The lifting mast of a driverless carrier stands on this foot, and the mast must come off and go back in the same place. Datum: the lift screw's axis; "ahead" is toward the front, "right" is as seen from in front.

- Mast: two steel tubes, 40 mm wide and 80 mm deep, centred 115 mm to each side and 36 mm ahead.
- Chassis: M8 threads at 165 and 238 mm to each side, 73 mm ahead and 47 mm behind; 10 mm pins at 238 mm to each side, 13 mm ahead.
- Screw's foot bearing housing: M6 screws at 47 mm to each side; 6 mm pins at 47 mm right, 18 behind, and 47 mm left, 18 ahead.
- Two M4 buffers, 55 mm to each side, 47.5 mm behind.
- Room: 531 mm wide, 91 mm ahead, 80 mm behind.
- Load in use: 370 N m tipping backward, and 0.9 kN down. If the lifted deck comes down on an obstacle: 1.5 kN m tipping forward, and 1.4 kN up.
- 80 a year.

A flat plate can do this job: 510 x 150 x 12 mm, laser cut so that the tubes weld straight onto it. It is drawn in S235, but must be S355. The obstacle is the harder case. It pulls on the four rear screws, but not evenly: the nearer ones sit 52 mm from the tube's corner, the outer ones 112 mm, and out there the plate gives about ten times as easily. So the nearer two are counted alone, with 1,500 / 0.12 / 2 + 1,400 / 4 = 6,600 N each, still well within an M8. Over a 60 mm width the plate bends there with 6,600 x 52 / (60 x 12² / 6) = 238 MPa. That is the whole yield of S235, so the plate as drawn misses this load. Cut from S355, it is loaded to two thirds of its yield.

Screw holes are 9 mm, wide enough for a welded frame. Position comes from the two pins instead. One enters a 10 mm round hole, reamed after welding to slide closely over it. The other enters a slot of 14 x 10.2 mm, which fixes the angle without fighting over the distance between pins.

A 9 mm hole under each tube vents it during welding and coating. The housing's and buffers' holes are in the same plate, so the screw's foot is placed from the mast itself. The housing's two pin holes are reamed last, from the rail seats milled on the welded mast; laser cut beforehand, they would keep the weld's warp and set the screw askew to the rails.

The model, in CadQuery:

```python
"""Mast foot, its underside on z = 0. x runs to the right and y to the rear; the lift screw's axis is at x = 0, y = -262."""

import cadquery as cq

PASS = {3: 3.4, 4: 4.5, 5: 5.5, 6: 6.6, 8: 9.0}
THICK_PLATE = 12
RAIL_X = 115
RAIL_Y = -252
POST = (40, 80, 4)
PAD_SEAT = 6
POST_Y = RAIL_Y - PAD_SEAT - POST[1] / 2
FOOT_PLATE = (510, -350, -200)
FOOT_SCREWS = [(x, y) for x in (-238, -165, 165, 238) for y in (-335, -215)]
FOOT_DOWELS = [(x, -275) for x in (-238, 238)]
BLOCK_HEIGHT = 30
SCREW_Y = -262
FOOT_HOUSING_SCREW_X = 47
FOOT_HOUSING_DOWEL_Y = 18
LIFT_BUFFER_X = 55
CARRIAGE_FACE = RAIL_Y + BLOCK_HEIGHT
CARRIAGE_T = 15
SIDES = (1, -1)


def mirrored(spots):
    return [(s * x, z) for s in SIDES for x, z in spots]


LIFT_BUFFERS = mirrored([(LIFT_BUFFER_X, CARRIAGE_FACE + CARRIAGE_T / 2)])
FOOT_HOUSING_SCREWS = mirrored([(FOOT_HOUSING_SCREW_X, SCREW_Y)])
FOOT_HOUSING_DOWELS = [(s * FOOT_HOUSING_SCREW_X, SCREW_Y + s * FOOT_HOUSING_DOWEL_Y) for s in SIDES]

width, front, back = FOOT_PLATE
foot = (
    cq.Workplane("XY", origin=(0, (front + back) / 2, 0))
    .box(width, back - front, THICK_PLATE, centered=(True, True, False))
    .edges("|Z")
    .fillet(8)
    .faces(">Z")
    .workplane(origin=(0, 0, THICK_PLATE))
    .pushPoints(FOOT_DOWELS[1:])  # the second dowel only clocks the mast
    .slot2D(14, 10.2)
    .cutThruAll()
    .pushPoints(FOOT_SCREWS + mirrored([(RAIL_X, POST_Y)]))  # the last two vent the posts
    .hole(PASS[8])
    .pushPoints(FOOT_DOWELS[:1])
    .hole(10)
    .pushPoints(FOOT_HOUSING_SCREWS + FOOT_HOUSING_DOWELS)
    .hole(6)
    .pushPoints(LIFT_BUFFERS)
    .hole(4)
)

result = foot
```
